Each track of a small rover is sprung by a strut, whose upper eye needs an anchorage on the outside of the hood, a 3 mm aluminium sheet. Take the hood's outer face and the pin's axis as datums.

The eye is 20 mm wide and centred 35 mm out from the hood. A horizontal M12 screw, class 8.8, is its pin; it enters from outside and threads into the tub behind the hood. The strut's spring seat is 54 mm across and starts 31 mm below the pin. The strut leans 6° and swings a few degrees. It pushes up with 2 kN at full travel.

The track belt runs 105 mm out from the hood, and the screw's head, 12 mm high, must clear it. Separate 3 mm plates will be welded over the front and rear ends to stiffen the piece. Mud and rain reach it. Twenty a year.

A pin held only at the hood would carry 2 kN × 35 mm = 70 Nm. That is about 745 MPa at an M12 thread's core, above the 640 MPa yield of class 8.8. The pin therefore needs a second support outside the eye, and an upturned U gives it once plates close its ends.

I fold the U from 3 mm 5052-H32, which welds to the hood. The inner leg lies flat on the hood, and the gap is 64 mm, so the eye hangs in the middle with equal room for a spacer each side. The 54 mm spring seat is 5 mm clear of either leg.

The legs end 19 mm below the pin, 12 mm above the seat. With each leg taking half the load, a 12.2 mm hole bears 1,000 / (12 × 3) = 28 MPa. The bracket is 46 mm wide along the vehicle. It stands 70 mm out, which leaves 23 mm between screw head and belt.

The outer leg bears its half only with the end plates on. In the bare U, 1,000 N × 67 mm = 67 Nm would bend the 46 × 3 mm top at about 970 MPa, five times the sheet's yield of some 190 MPa. The two plates, 3 mm thick and 62 mm high, take the same moment at about 17 MPa. Both must be welded on before the strut is loaded.

The part in OpenSCAD (millimetres):

```openscad
// Strut bracket. An upturned U about the strut's upper pin.
//
// The origin is on the pin's axis, midway between the legs and 35 mm out from the hood's outer face; z is up.

$fn = 96;

STRUT_TOP = [335, 385];
STRUT_PIN = 12;
SKIN = 3;
STRUT_BRACKET_W = 46;
STRUT_BRACKET_GAP = 64;
STRUT_BRACKET_Z = [366, 428];

radius = 1.5 * SKIN;  // inside the bends
foot = STRUT_BRACKET_Z[0] - STRUT_TOP[1];
top = STRUT_BRACKET_Z[1] - STRUT_TOP[1];
eps = 0.01;

// A rectangle with its two upper corners rounded.
module arch(width, low, high, r) {
    hull() {
        translate([-width / 2, low]) square([width, high - r - low]);
        for (side = [-1, 1])
            translate([side * (width / 2 - r), high - r]) circle(r);
    }
}

// The section of the folded sheet.
module bent_section() {
    difference() {
        arch(STRUT_BRACKET_GAP + 2 * SKIN, foot, top, radius + SKIN);
        arch(STRUT_BRACKET_GAP, foot - eps, top - SKIN, radius);
    }
}

difference() {
    rotate([90, 0, 90])
        linear_extrude(STRUT_BRACKET_W, center = true)
            bent_section();
    rotate([90, 0, 0])
        cylinder(d = STRUT_PIN + 0.2, h = STRUT_BRACKET_GAP + 2 * SKIN + 2, center = true);
}
```
